A pin wheel draws the tape on. Its shaft runs in two upright plates that stand on the left end of the base; this is the front one. Measure from the shaft's axis and the plate's inner face. The shaft has a 6000 bearing here (10 × 26 × 8), flush with the inner face, and its 10 mm end passes on through to the front. The rear plate's bearing already fixes the shaft endwise, and this plate must slide off its bearing for service. The base's 2.5 mm steel wall lies 34 mm to the right. Two shoulder screws come through it, 17.3 and 48.3 mm below the axis and 6 mm in front of the inner face: shoulder 8 × 10, thread M6 × 11. A fixed pivot bar with an M4 end thread butts against the inner face 28 right, 43 up. An 8 mm release shaft turns in the plate 14 right, 39 down. 150 a year.

Everything refers to the shaft's axis, so the plate is milled from 6061, and bearing seat and release bore are finished from the same inner face. It measures 70 × 105 × 12 mm and is anodised.

The thickness has two reasons. The bearing takes 8 mm and needs a lip behind it, and the 8 mm shoulders enter the plate's edge, where 12 mm leaves 2 mm of wall on either side.

This bearing floats. Its seat is 26.01 mm across and 8.2 mm deep, so the outer ring can shift when the shaft grows warm, and the plate pulls off by hand. Behind it a 21 mm relief keeps the lip off the inner ring, and an 11 mm hole passes the shaft.

In the edge, two seats 8 mm deep take the 7.5 mm of shoulder that remains beyond the wall, so the plate returns to its place after removal. The pivot bar needs only a 4.5 mm screw hole.

The part in CadQuery (millimetres):

```python
"""Front index plate."""

import math
import cadquery as cq

PIPE = 9.73
CLEARANCE = {3: 3.4, 4: 4.5, 5: 5.5, 6: 6.6, 8: 9, 12: 13}
PITCH = {3: 0.5, 4: 0.7, 5: 0.8, 6: 1, 8: 1.25, 12: 1.75, PIPE: 0.907}
TAP_DRILL = {3: 2.5, 4: 3.3, 5: 4.2, 6: 5, 8: 6.8, 12: 10.2, PIPE: 8.8}
DRILL_POINT, LEAD_IN = 118, 0.5
RUN_OUT = 3  # pitches of core hole under a blind thread
BASE_L = 1150
BASE_END = BASE_L / 2
BEAM_T = 2.5
TAPE_T = 0.3
HOLE_PITCH = 4
RAIL, RAIL_LOW, LEDGE_DEEP = 25, 225, 1
RAIL_TOP = RAIL_LOW + RAIL
TAPE_Z = RAIL_TOP - LEDGE_DEEP
PINS = 50
WHEEL_PITCH_R = PINS * HOLE_PITCH / (2 * math.pi)
WHEEL_R = WHEEL_PITCH_R - TAPE_T / 2
INDEX_X, INDEX_Z = -609, TAPE_Z - WHEEL_R
INDEX_PLATE_T = 12
INDEX_PLATE_X = (-36, -BASE_END - INDEX_X)
INDEX_TOP = 51
INDEX_FRONT_LOW = -54
INDEX_BOLT_Z = (169, 200)
INDEX_BOLT_D, INDEX_BOLT_L = 8, 10  # fitted shoulders: their four holes in the base are reamed through one jig after welding
BEARING_D = 26
BEARING_W = 8
BEARING_RELIEF = 21
SHAFT_PASSAGE = 11
FLOATING_SEAT = (BEARING_D + 0.01, BEARING_W + 0.2)  # H7 in the front plate, which slides on and off its bearing
PIVOT = (28, 43)
RELEASE = (14, -39)
BAR_D = 8


def drill_point(d):
    return d / 2 / math.tan(math.radians(DRILL_POINT / 2))


def bolt_hole(m, depth, seat_d, seat_depth):
    """A blind thread under a reamed seat with a lead-in, with the core hole running on under the thread."""
    core_d, core_depth = TAP_DRILL[m], depth + RUN_OUT * PITCH[m]
    return (
        cq.Workplane("XY")
        .polyline([
            (0, 0),
            (0, seat_d / 2 + LEAD_IN),
            (-LEAD_IN, seat_d / 2),
            (-seat_depth, seat_d / 2),
            (-seat_depth, m / 2),
            (-depth, m / 2),
            (-depth, core_d / 2),
            (-core_depth, core_d / 2),
            (-core_depth - drill_point(core_d), 0),
        ])
        .close()
        .revolve(360, (0, 0, 0), (1, 0, 0))
    )


# the inner face lies on y = 0, outward is -y
plate = (
    cq.Workplane("XZ")
    .moveTo(sum(INDEX_PLATE_X) / 2, (INDEX_FRONT_LOW + INDEX_TOP) / 2)
    .rect(INDEX_PLATE_X[1] - INDEX_PLATE_X[0], INDEX_TOP - INDEX_FRONT_LOW)
    .extrude(INDEX_PLATE_T)
)

# reamed or bored holes with a lead-in
plate = (
    plate
    .pushPoints([(0, 0)]).circle(FLOATING_SEAT[0] / 2).cutBlind(FLOATING_SEAT[1])  # for a 6000 bearing
    .pushPoints([RELEASE]).circle(BAR_D / 2).cutBlind(INDEX_PLATE_T)
    .faces(">Y").edges("%CIRCLE").chamfer(LEAD_IN)
)

plate = (
    plate
    .pushPoints([(0, 0)]).circle(BEARING_RELIEF / 2).cutBlind(BEARING_W + 1)
    .pushPoints([(0, 0)]).circle(SHAFT_PASSAGE / 2).cutBlind(INDEX_PLATE_T)
    .pushPoints([PIVOT]).circle(CLEARANCE[4] / 2).cutBlind(INDEX_PLATE_T)
)

bolt = bolt_hole(6, 20, INDEX_BOLT_D, INDEX_BOLT_L - BEAM_T + 0.5)
for z in INDEX_BOLT_Z:
    plate = plate.cut(bolt.translate((INDEX_PLATE_X[1], -INDEX_PLATE_T / 2, z - INDEX_Z)))

plate = plate.edges("|Y and <X").fillet(3)

result = plate
```
